- In a robotic mower this piece hangs under a plastic motor housing. It carries the blade motor and the blade guard, and leads the motor's heat, about 30 W at full load, into the air that the blade stirs.
- Datum: the motor's front face, on its axis.
- Motor: centring spigot 25 mm across and 3 mm long, and four M5 threads on a 52 mm circle, at 45° to the machine's axes.
- Housing above: foot 84 mm across, open inside 65 mm; four 3.5 mm screws from below on a 73 mm circle, on the axes.
- Guard below: flat seat from 128 to 166 mm across, six M4 screws from below on a 144 mm circle, the first on the long axis.
- A spinning hub, 40 mm across, has its top 4 mm below the datum.
- Wet grass and knocks on the guard. 2,000 a year.

Heat decides the material: aluminium conducts well, and 5052 stands wet grass without a coating. A flat disc is enough, so it is laser-cut and tumbled, with no forming.

The disc is 160 mm across and fits on the guard's seat. The middle 128 mm of its underside stays open to the blade's wind, and the motor's face lies directly on its upper side. I estimate about 1 W/K, so 30 W would warm it by some 30 K; this has to be tested.

It is 3 mm thick. That makes it flush with the motor's spigot and leaves 1 mm over the spinning hub.

A 25.2 mm hole centres the motor. Around it lie four 5.5 mm holes for the motor's screws and four of 4 mm for the housing's. Six of 5.4 mm take clinch nuts for the guard, since 3 mm of aluminium is thin for an M4 thread that is often undone.

The model, in build123d:

```python
"""Heat plate. z = 0 is its underside, 3 mm below the motor's front face; z runs up toward the motor."""

import math
from build123d import *

CLEAR = {3: 3.4, 4: 4.5, 5: 5.5, 6: 6.6, 8: 9}
TAPPING_CLEAR = 4
CUTTER_PILOT_D = 25
CUTTER_CIRCLE = 52
CUP_CIRCLE = 73
HEAT_PLATE_D, HEAT_PLATE_T, CLINCH_HOLE = 160, 3, 5.4  # carries the motor, and its heat out into the blade's wind
GUARD_CIRCLE = 144
UP = (Align.CENTER, Align.CENTER, Align.MIN)
CENTRE = [(0, 0)]


def polar(radius, angle):
    return radius * math.cos(math.radians(angle)), radius * math.sin(math.radians(angle))


def hole_circle(diameter, count=4, start=45):
    return [polar(diameter / 2, start + 360 * k / count) for k in range(count)]


def rounds(points, d, z0, z1, mode=Mode.ADD):
    with Locations(*[(x, y, min(z0, z1)) for x, y in points]):
        Cylinder(d / 2, abs(z1 - z0), align=UP, mode=mode)


def holes(points, d, z0, z1):
    rounds(points, d, z0, z1, Mode.SUBTRACT)


CUTTER_SCREWS = hole_circle(CUTTER_CIRCLE)
CUP_SCREWS = hole_circle(CUP_CIRCLE, start=0)
GUARD_SCREWS = hole_circle(GUARD_CIRCLE, 6, 0)

with BuildPart() as plate:
    rounds(CENTRE, HEAT_PLATE_D, 0, HEAT_PLATE_T)
    for points, d in ((CENTRE, CUTTER_PILOT_D + 0.2), (CUTTER_SCREWS, CLEAR[5]), (CUP_SCREWS, TAPPING_CLEAR), (GUARD_SCREWS, CLINCH_HOLE)):
        holes(points, d, 0, HEAT_PLATE_T)

result = plate.part
```
